- One of two upright plates that carry a robot's horizontal reach slide above its turntable.
- Datum: waist axis at the turntable's top; x to the rear. The webs' inner faces lie 128 mm either side.
- Above: a rail bar, underside at 279 mm, from x −357 to 163.
- Front: a welded flange across both webs, rear face at x −357, from 67 mm up.
- Between: a bulkhead with the slide's rear buffer, welded to both webs at x 18 to 48, from 142 to 212 mm up.
- A belt about 105 mm across passes through one web near x 0, 10 to 45 mm up, and cables pass through the other. Further cables cross ahead of x −275, up to 60 mm high.
- Two M12×1 switches at x −303 and −54, 242 mm up. An electrical case on four M5, 176 by 80 about x −200, 167 up. An earth lug on one M6 at x −308, 162 up.
- Load on each: 4 kN down, doubled in hard stops, and 32 kN along x, 180 mm up, when the slide hits a buffer: forward on the flange, or rearward on the bulkhead.
- 300 a year.

The buffer's 32 kN sets the front of this plate, where it hangs free of the turntable. That part is 212 mm high; in 10 mm S355, less 18 mm of holes, the pull gives 32,000/1,940 = 16 MPa. The leg in front of the arch works harder, since the force acts 180 mm above the turntable. It is 150 mm wide, so its section modulus is 10 × 150²/6 = 37,500 mm³; if it took all the bending alone, it would see 32,000 × 180/37,500 = 154 MPa, under half of the steel's 355. The thickness also gives ten turns of thread for the switches, so they need no brackets.

The web stands on the turntable from x −250 to 140 and reaches forward over the cables to the flange. The inner corner under that reach has a 40 mm radius, since the load turns down there.

An arch 200 mm wide and 140 high lets belt and cables through and leaves space for a hand when the belt is changed. It has 40 mm corners too.

It is a flat laser-cut plate with tapped holes. Both webs are cut alike, so either fits either side, and some holes stay unused.

The part in CadQuery (millimetres):

```python
"""Frame web, drawn flat: x to the rear from the waist axis, y up from the robot's underside, so the turntable's top lies at y = 318 (FLOOR_Z).

The waist belt and the cables to the rear pass through its arch, the other cables in front of its toe.
"""

from math import cos, radians, sin
import cadquery as cq

BOTH = (1, -1)  # far side, near side


def corners(dx, dy, about=(0, 0)):
    """The four corners of a hole pattern dx by dy."""
    return [(about[0] + i * dx / 2, about[1] + j * dy / 2) for i in BOTH for j in BOTH]


AB, CE = 240, 300  # pivot distances in the arm, which place D, the pin on the reach slide
LEAN, RISE = 7.5, 4.5  # uprights from plumb, forearm from level
A_X, D_Z = 178, 775
UP = cq.Vector(sin(radians(LEAN)), 0, cos(radians(LEAN)))
FORE = cq.Vector(-cos(radians(RISE)), 0, sin(radians(RISE)))
D = cq.Vector(A_X + AB * UP.x + CE * FORE.x, 0, D_Z)
REACH_RANGE = (-110, 110)
BASE_T = 20
DECK_T = 10
FOOT_Z = BASE_T + DECK_T
FOOT_T = 25
SHELL_Z = FOOT_Z + FOOT_T
SHELL_H = 152
TOP_Z = SHELL_Z + SHELL_H
TOP_T = 25
SEAT = 2
RING_Z = TOP_Z + TOP_T - SEAT
RING_H = 70
TABLE_Z, TABLE_T = RING_Z + RING_H - SEAT, 20
FLOOR_Z = TABLE_Z + TABLE_T
DRIVE_T = 15
FRONT_X = -390
FACE_T = 20
FACE_Z = (385, 618)
FACE_X = FRONT_X + DRIVE_T - SEAT
WEB_T = 10
WEB_TOE = -250
WEB_BACK = 140
ARCH_W = 200
ARCH_H = 140
BAR_T = 25
REACH_RAIL_Z = 620
BAR_Z = REACH_RAIL_Z + SEAT - BAR_T
BRACKET_X = -101
BRACKET_T = 25
OVERTRAVEL = 2  # past its range a slide's edge trips a switch, which takes the drive's push off the buffer
REACH_SWITCHES = [(round(D.x + BRACKET_X + edge - end + s * OVERTRAVEL), 560) for edge, end, s in zip((0, BRACKET_T), REACH_RANGE[::-1], (-1, 1))]
CASE_AT = (-200, 485)
CASE_SCREWS = corners(176, 80, CASE_AT)
EARTH_AT = (-308, 480)

front = FACE_X + FACE_T
arch = (
    cq.Workplane("XY", origin=(0, FLOOR_Z, 0))
    .rect(ARCH_W, 2 * ARCH_H)
    .extrude(WEB_T)
    .edges("|Z")
    .fillet(40)
)

result = (
    cq.Workplane("XY")
    .polyline([(WEB_TOE, FLOOR_Z), (WEB_BACK, FLOOR_Z), (WEB_BACK, BAR_Z), (front, BAR_Z), (front, FACE_Z[0]), (WEB_TOE, FACE_Z[0])])
    .close()
    .extrude(WEB_T)
    .edges(cq.selectors.NearestToPointSelector((WEB_TOE, FACE_Z[0], WEB_T / 2)))
    .fillet(40)
    .cut(arch)
    .pushPoints(REACH_SWITCHES)
    .circle(12 / 2)
    .cutThruAll()
    .pushPoints(CASE_SCREWS)
    .circle(5 / 2)
    .cutThruAll()
    .pushPoints([EARTH_AT])
    .circle(6 / 2)
    .cutThruAll()
)
```
